Four blue battery lamps on a small drone's circuit board must be seen from above, each through its own opening in the moulded cover. Measured from the middle of the lamp row at the cover's inner seat, the lamps lie 2.2 and 6.6 mm to front and rear on a board 10.6 mm below, with the first 1.2 mm over the board kept free for them; above each is a hexagonal hole, 1.9 mm across flats with corners fore and aft, which opens into a groove about 0.5 mm deep, and the cover's outer face beside the groove lies 1.5, 1.8, 2.1 and 2.3 mm above the seat from rear to front. Two 1.5 mm pegs of the cover point down 3.6 mm to either side of the middle, the part carries only its own weight in flight vibration, and 100,000 are needed a year.

The light has to climb about 11 mm and come out at four separate points. One moulding in tinted polycarbonate does this, and the assembler handles one piece instead of four.

Round pipes, 1.9 mm at the lower end, stop 1.4 mm over the board, clear of the lamps. They widen upward by 0.6° of draft and join a plate 1.2 mm thick, 4 x 18 mm, which lies on the seat. Above it stand four hexagonal prisms, 1.8 mm across flats at the foot, with 0.05 mm of play a side in their holes. Each has its own height and stands about 0.4 mm up in the groove, 0.05 mm short of the outer face, with a bevelled rim.

A crossbar of 11 x 3.8 mm has two 1.62 mm holes for the pegs, with 1.1 mm of material round them. The pegs' ends are melted over it, so no screw is needed. The plate lets a little light pass from lamp to lamp.

CAD program (build123d, mm):

```python
"""Light guide, drawn in the drone's coordinates: the middle of the lamp row at the cover's seat is (0, -1.9, 49.6), with +y to the front and +z up."""

import math
from build123d import *

DRAFT = 0.6  # degrees on ribs and bosses
CROWN_Z, CROWN_Y = 52.2, 20  # highest point
BUTTON_Y = -21.7
LAMP_Y, LAMP_PITCH, LAMP_FLATS = -1.9, 4.4, 1.9
LAMPS = [(0, LAMP_Y + LAMP_PITCH * (k - 1.5)) for k in range(4)]
GUIDE_Z, GUIDE_PLATE, GUIDE_PEG = 49.6, 1.2, (3.6, LAMP_Y)  # seat of the light guide
PEG_D = 1.5
BOARD = 1.0
FLIGHT_Z = 38


def both(*places):
    """Each place on the right, and its mirror image on the left."""
    return [(side * x, y) for x, y in places for side in (1, -1)]


def polar(radius, angle, centre=(0, 0)):
    return centre[0] + radius * math.cos(math.radians(angle)), centre[1] + radius * math.sin(math.radians(angle))


def lean(height, angle=DRAFT):
    return abs(height) * math.tan(math.radians(angle))


def corners(points):
    """Each corner with the directions in which the outline reaches and leaves it."""
    flat = [Vector(p[0], p[1]) for p in points]
    for k, p in enumerate(points):
        yield flat[k], (flat[k] - flat[k - 1]).normalized(), (flat[(k + 1) % len(flat)] - flat[k]).normalized(), p[2] if len(p) > 2 else 0


def inset(points, by):
    """An anticlockwise outline moved inward."""
    moved = []
    for at, come, go, radius in corners(points):
        to = at + Vector(-come.Y - go.Y, come.X + go.X) * (by / (1 + come.dot(go)))
        moved.append((to.X, to.Y, radius and max(radius - math.copysign(1, come.cross(go).Z) * by, 0.3)))
    return moved


def plan(points, z=0, plane=Plane.XY):
    """The face of an outline with rounded corners, at a level over a plane."""
    arcs = []
    for at, come, go, radius in corners(points):
        half = math.radians(come.get_angle(go)) / 2
        run = radius * math.tan(half)
        middle = radius and at + (go - come).normalized() * (radius / math.cos(half) - radius)
        arcs.append((at - come * run, middle, at + go * run, radius))
    edges = []
    for (start, middle, end, radius), following in zip(arcs, arcs[1:] + arcs[:1]):
        if radius:
            edges.append(Edge.make_three_point_arc(start, middle, end))
        edges.append(Edge.make_line(end, following[0]))
    return plane.offset(z) * Face(Wire(edges))


def drafted(points, *levels, mode=Mode.ADD, plane=Plane.XY):
    """Feature: an outline raised through levels (z, inset)."""
    return loft([plan(inset(points, by), z, plane) for z, by in levels], ruled=True, mode=mode)


def rounds(places, *steps, plane=Plane.XY):
    """Round bosses or holes through steps (level, diameter), one at each place."""
    with BuildPart() as one:
        with BuildSketch(Plane.XZ):
            Polygon((0, steps[0][0]), *[(d / 2, z) for z, d in steps], (0, steps[-1][0]), align=None)
        revolve(axis=Axis.Z)
    return [plane.location * Pos(*place) * one.part for place in places]


def bosses(places, d, root, tip, plane=Plane.XY):
    return rounds(places, (root, d + 2 * lean(tip - root)), (tip, d), plane=plane)


def crown(x, y):
    """Level of the shell's curved top."""
    ahead = y - CROWN_Y
    spine = CROWN_Z - 0.0013 * ahead ** 2 - 6.5 * (max(ahead, 0) / 68) ** 6
    return spine - (0.0084 - 0.0026 * math.tanh((y - 12) / 22)) * x * x - 0.04 * (math.hypot(x, 3) - 3)


def hexagon(flats, radius, centre=(0, BUTTON_Y), turn=0):
    return [(*polar(flats / math.sqrt(3), turn + 60 * k, centre), radius) for k in range(6)]


with BuildPart() as guide:
    with BuildSketch(Plane.XY.offset(GUIDE_Z)):
        with Locations((0, LAMP_Y)):
            RectangleRounded(4, 18, 1)
            RectangleRounded(2 * GUIDE_PEG[0] + 3.8, 3.8, 1)
        with Locations(*both(GUIDE_PEG)):
            Circle((PEG_D + 0.12) / 2, mode=Mode.SUBTRACT)
    extrude(amount=-GUIDE_PLATE)
    for lamp in LAMPS:
        top = crown(*lamp) - 0.05
        drafted(hexagon(LAMP_FLATS, 0, lamp, 30), (GUIDE_Z, 0.05), (top - 0.15, 0.06), (top, 0.15))
    add(bosses(LAMPS, 1.9, GUIDE_Z - 1, FLIGHT_Z + BOARD + 1.4))  # pipes down to the lamps

result = guide.part
```
